Warm air leaves a drone's fuselage by a round 40 mm vent in the top of its right stub wing. This part must keep leaves and fingers out of the vent while it lets the air pass. The vent's centre lies 200 mm right of the aircraft's middle and 42 mm behind it, in a 1.2 mm plastic shell that is curved both ways and falls outward by about 10 degrees there. The part sits against the shell's inner face, and nothing may stand proud outside. It carries no load but the airflow, and sees rain and sun through the vent. The yearly need is 50.

The grille has to follow a doubly curved shell, so flat perforated sheet would touch it only in places. Printed in nylon powder it takes the curve directly and needs no tool.

It is 1 mm thick and 52 mm across, which leaves a 6 mm rim all round the vent for glue. Its face follows the shell at a distance of 0.2 mm, the thickness of the bond.

Nineteen hexagonal holes, 6 mm across flats at 8 mm pitch, leave 2 mm bars. Together they open 19 x 31 = 590 mm², about 47% of the vent. All of them lie wholly inside the vent's edge, so no half-covered hole collects dirt. The holes run vertically and not square to the curved face, so they look even from above. The grille is painted black.

The model, in CadQuery:

```python
"""Right wing mesh."""

import math
import cadquery as cq

HULL = [
    (-835, 506, 8, 508, 7, 509, 4, 510, 7, 502),
    (-828, 506, 33, 513, 30, 518, 17, 521, 30, 494),
    (-805, 507, 63, 522, 59, 535, 36, 541, 58, 484),
    (-760, 511, 95, 537, 88, 558, 54, 567, 87, 466),
    (-690, 520, 112, 557, 102, 585, 62, 596, 104, 443),
    (-600, 536, 110, 575, 100, 603, 63, 616, 106, 427),
    (-500, 545, 105, 585, 96, 609, 63, 627, 102, 424),
    (-420, 545, 111, 585, 99, 611, 63, 636, 104, 424),
    (-340, 545, 132, 585, 104, 613, 63, 649, 107, 424),
    (-260, 545, 175, 586, 110, 616, 62, 665, 110, 424),
    (-190, 545, 224, 588, 115, 619, 60, 679, 112, 424),
    (-110, 545, 255, 590, 119, 621, 57, 686, 112, 424),
    (0, 545, 264, 592, 120, 622, 52, 686, 112, 424),
    (110, 545, 256, 591, 118, 622, 46, 676, 112, 424),
    (190, 545, 222, 589, 113, 621, 41, 663, 112, 424),
    (260, 545, 172, 587, 108, 620, 37, 650, 110, 424),
    (340, 545, 130, 585, 102, 620, 36, 638, 107, 424),
    (420, 545, 110, 585, 99, 621, 38, 631, 104, 424),
    (500, 545, 104, 585, 97, 620, 42, 628, 101, 424),
    (570, 545, 103, 584, 96, 618, 44, 625, 99, 424),
    (680, 550, 94, 582, 87, 610, 42, 618, 86, 455),
    (790, 562, 64, 581, 59, 598, 29, 605, 56, 512),
    (855, 572, 31, 580, 28, 588, 14, 592, 27, 554),
    (872, 575, 8, 577, 7, 578, 4, 579, 7, 571)]
CHINE_Z = 545
WING_VENT_AT, WING_VENT_D = (200, 42), 40
MESH_T, MESH_LAP, MESH_PITCH, MESH_HOLE, MESH_BOND = 1, 6, 8, 6, 0.2


def cos(degrees):
    return math.cos(math.radians(degrees))


def between(rows, at):
    """The row at a place, on curves that pass through the given rows and never overshoot them."""
    def rate(i):
        return [(v - u) / (rows[i + 1][0] - rows[i][0]) for u, v in zip(rows[i], rows[i + 1])]

    def slope(i):
        if i in (0, len(rows) - 1):
            return rate(min(i, len(rows) - 2))
        return [2 * p * q / (p + q) if p * q > 0 else 0 for p, q in zip(rate(i - 1), rate(i))]

    k = min(max(sum(r[0] <= at for r in rows) - 1, 0), len(rows) - 2)
    h = rows[k + 1][0] - rows[k][0]
    t = (at - rows[k][0]) / h
    return [(1 + 2 * t) * (1 - t) ** 2 * a + t * (1 - t) ** 2 * h * p + t * t * (3 - 2 * t) * b + t * t * (t - 1) * h * q
            for a, b, p, q in zip(rows[k], rows[k + 1], slope(k), slope(k + 1))]


def steps(first, last, count):
    return [first + (last - first) * k / count for k in range(count + 1)]


def hull_point(y, u):
    """The inside of the skin above the chine at y; u runs from the left chine (0) to the right (1)."""
    _, chine, w, root, body, shoulder, spine, top, *_ = between(HULL, y)
    edge, rise = 0.6 * (root - chine), top - shoulder
    half = [(w, chine), (w - 0.07 * edge, chine + edge), (body + 0.2 * (w - body), root), (0.96 * body, shoulder),
            (spine + 0.35 * (body - spine), shoulder + 0.3 * rise), (spine, top - 0.06 * rise), (0, top + 0.02 * rise)]
    net = [cq.Vector(x, y, z) for x, z in half] + [cq.Vector(-x, y, z) for x, z in half[-2::-1]]
    spans = len(net) - 2
    k = min(max(int(u * spans), 0), spans - 1)
    t = u * spans - k
    start = net[k] if k == 0 else (net[k] + net[k + 1]) * 0.5
    end = net[k + 2] if k == spans - 1 else (net[k + 1] + net[k + 2]) * 0.5
    return start * (1 - t) ** 2 + net[k + 1] * (2 * t * (1 - t)) + end * (t * t)


def hull_normal(y, u):
    across = hull_point(y, u + 1e-4) - hull_point(y, u - 1e-4)
    along = hull_point(y + 1, u) - hull_point(y - 1, u)
    return along.cross(across).normalized()


def hull_at(y, u, out):
    """The point in the section at y that lies so far outside the skin's inner face."""
    n = hull_normal(y, u)
    return hull_point(y, u) + cq.Vector(n.x, 0, n.z) * (out / max(n.x ** 2 + n.z ** 2, 0.7))


def hull_edge(y, out, first, last, count):
    return cq.Edge.makeSpline([hull_at(y, u, out) for u in steps(first, last, count)], parameters=list(range(count + 1)))


def hull_sheet(stations, inner, outer, **span):
    """A sheet of even thickness that follows the skin."""
    wires = []
    for y in stations:
        a, b = hull_edge(y, outer, **span), hull_edge(y, inner, **span)
        wires.append(cq.Wire.assembleEdges([
            a, cq.Edge.makeLine(a.endPoint(), b.endPoint()),
            b, cq.Edge.makeLine(b.startPoint(), a.startPoint())]))
    return cq.Solid.makeLoft(wires)


def mesh_holes(inside):
    """The places of a honeycomb's holes, as far as inside(x, y) allows."""
    places = [((i + j % 2 / 2) * MESH_PITCH, j * MESH_PITCH * cos(30)) for i in range(-7, 8) for j in range(-6, 7)]
    return [p for p in places if inside(*p)]


def top_mesh(centre, d, first, last):
    """A grille that is bonded under a vent of the cover."""
    reach = d / 2 + MESH_LAP
    x, y = centre
    corner = MESH_HOLE / 2 / cos(30)
    hexagon = [(corner * cos(a), corner * cos(a - 90)) for a in range(30, 390, 60)]
    grille = (
        cq.Sketch()
        .rect(2 * reach, 2 * reach)
        .vertices().fillet(reach - 1)
        .reset()
        .push(mesh_holes(lambda u, v: math.hypot(u, v) < d / 2 - 1))
        .polygon(hexagon + hexagon[:1], mode="s")
        .reset()
    )
    column = cq.Workplane("XY", origin=(x, y, CHINE_Z)).placeSketch(grille).extrude(200)
    sheet = hull_sheet(steps(y - reach - 2, y + reach + 2, 6), -MESH_BOND - MESH_T, -MESH_BOND,
                       first=first, last=last, count=14)
    return cq.Workplane(obj=sheet).intersect(column)


def make_left_wing_mesh():
    return top_mesh(WING_VENT_AT, WING_VENT_D, 0.055, 0.135)


def make_right_wing_mesh():
    return make_left_wing_mesh().mirror("YZ")


result = make_right_wing_mesh()
```
